A toothed belt in a closed case is tensioned by two rollers, and this piece carries one of them. Heights are from the case's inner floor. The roller's inner ring has a 17 mm bore and stands from 0 to 44; an M10 bolt screws into the floor at a fixed place. The case's rim is at 48 and its lid reaches to 56, with a Ø48.4 hole centred on the bolt. The belt pulls with up to 2 kN and bends by 28° over the roller. Together the two must change the belt's path by at least 2.5 mm, be set from outside, and stay set while the lid is taken off. At two to a robot, 120 are made a year.

Since the bolt cannot move, the roller has to: the piece is an eccentric. It is turned from C45 on two centres 1.5 mm apart. Half a turn shifts the roller by 3 mm, and with the belt bent by 28° that changes its path by 3 × 2 × sin 14° = 1.45 mm, or 2.9 mm for the pair.

The Ø16.96 journal carries the roller and ends 0.5 mm above the floor. The bolt therefore clamps the Ø21 shoulder down on the roller's inner ring, and the ring on the floor, and friction holds the setting. The Ø11 bolt hole leaves 1.5 mm of wall on the journal's thin side, which is why it is steel.

The head is a disc of Ø46 that passes through the lid and stands 3.2 mm above it. Two Ø5 holes, 34 mm apart, take a pin spanner. The lid lifts off over the disc while the belt stays taut. The belt pushes the piece 0.5 mm off centre on its bolt, so a disc of Ø48, with only 0.2 mm round it in the lid's hole, could bind there. Ø46 leaves 1.2 mm, of which 0.7 mm remains on the tight side.

CAD program (CadQuery, mm):

```python
"""Large idler sleeve. The z axis is the bolt's; z = 0 is the outer face of the case's floor, 14 below the inner floor."""

import cadquery as cq

LEAD_IN = 0.5
FIT = 0.08
CLEARANCE = {10: 11}

pulley = (24, 58)  # from and to, measured from the housing
idler = (17, 46, 3, 10, 1.5, 5)  # journal, disc, its height over the lid, bolt, throw, pin hole; the disc has 1.2 round it in the lid's hole, since the belt pushes it 0.5 off centre
depth = 62
lid = 8
floor = 14


def idler_sleeve():
    """A pin spanner turns it on its bolt, and its off-centre journal tensions the belt. The bolt clamps it through the roller's inner ring onto the case's floor."""
    (d, disc, height, m, throw, pin), shoulder, under, e = idler, pulley[1], depth + 0.2, LEAD_IN
    top, foot, r, neck = under + lid + height, floor + 0.5, (d - FIT / 2) / 2, d / 2 + 2
    head = (
        cq.Workplane("XY", origin=(0, 0, under))
        .circle(disc / 2).extrude(top - under)
        .faces(">Z").edges().chamfer(e)
    )
    journal = (
        cq.Workplane("XY", origin=(throw, 0, foot))
        .circle(r).extrude(shoulder - foot)
        .faces("<Z").edges().chamfer(e)
    )
    collar = cq.Workplane("XY", origin=(throw, 0, shoulder)).circle(neck).extrude(under - shoulder)
    pins = round(0.37 * disc)
    return (
        head.union(collar).union(journal)
        .copyWorkplane(cq.Workplane("XY", origin=(0, 0, top)))
        .hole(CLEARANCE[m])
        .copyWorkplane(cq.Workplane("XY", origin=(0, 0, top)))
        .pushPoints([(0, pins), (0, -pins)])
        .hole(pin, pin + 1)
    )


result = idler_sleeve()
```
